Once it has been rolled into place, a cabinet is bolted to the floor behind its two rear feet. Needed: the piece that links a foot to its floor anchors, 120 a year.

From the foot's axis and the floor:
- The frame's underside is at 98 mm. The foot's M16 stem comes out of it, and a lock nut, 24 mm across flats, tightens upwards.
- The foot's base is 100 mm in diameter.
- Two M12 anchors stand 90 mm behind the axis, 70 mm apart. Drilled holes in concrete may be 1 mm off.
- The rear panel has a notch 130 mm wide, open up to 101 mm.
- The piece stays on while the cabinet rolls, which lowers the frame by 5 mm. It must not touch the floor then. Shims fill the gap on site.
- Design load: 1,000 N upwards at each foot. Each site checks its own loads.

The foot already has a lock nut, so the bracket goes between that nut and the frame and needs no fixing of its own. A 17 mm hole passes the M16 stem.

From there the plate runs out through the notch, steps down and ends in a sole for the anchors. The step's near face is 52 mm from the axis, 2 mm clear of the foot's base. The sole hangs 12 mm above the floor, so 7 mm remain when the cabinet rolls. Its two 14 mm holes let the M12 anchors be 1 mm off.

A width of 120 mm leaves 5 mm on each side in the notch. The plate is 6 mm thick. An upward pull of 1,000 N bends it most at the nut's edge, 78 mm from the anchors: 1,000 × 78 / 720 = 108 MPa on average across its width, under half of S235's yield point.

Two bends in laser-cut plate give this shape without a weld. Powder coating protects it near the floor.

The part in CadQuery (millimetres):

```python
"""Anchor bracket. The origin is on the foot's axis at the frame's underside, 98 above the floor; the anchors lie towards -Y."""

import cadquery as cq

TOP = 1922
SHEET = 1.5
TUBE = 50
FRAME_Z = (110, TOP - SHEET)
FOOT_PLATE = ((-60, 150), (-TUBE / 2, 75), 12)
FOOT_D = 100
FOOT_M = 16
ANCHOR, ANCHOR_HOLES, ANCHOR_HOLE = (120, 115, 6), [(-35, -90), (35, -90)], 14  # ties each rear foot to two M12 floor anchors: width, reach, thickness
ANCHOR_SHIM = 12  # under the bracket, so that the machine rolls and levels; shimmed on site

(width, reach, t), sole, step = ANCHOR, FOOT_PLATE[2] - FRAME_Z[0] + ANCHOR_SHIM, -FOOT_D / 2 - 2


def bend(y, z):
    """Selects the edge along X through (y, z)."""
    return cq.selectors.NearestToPointSelector((0, y, z))


bracket = (
    cq.Workplane("YZ")
    .polyline([
        (-reach, sole),
        (step, sole),
        (step, -t),
        (TUBE / 2, -t),
        (TUBE / 2, 0),
        (step - t, 0),
        (step - t, sole + t),
        (-reach, sole + t),
    ])
    .close()
    .extrude(width / 2, both=True)
)

# inside and outside radii of the two bends
bracket = bracket.edges(bend(step - t, sole + t) + bend(step, -t)).fillet(t)
bracket = bracket.edges(bend(step, sole) + bend(step - t, 0)).fillet(2 * t)

bracket = (
    bracket.copyWorkplane(cq.Workplane("XY"))
    .pushPoints([(0, 0)])
    .hole(FOOT_M + 1, t)
    .copyWorkplane(cq.Workplane("XY"))
    .pushPoints(ANCHOR_HOLES)
    .hole(ANCHOR_HOLE, -sole)
)

result = bracket
```
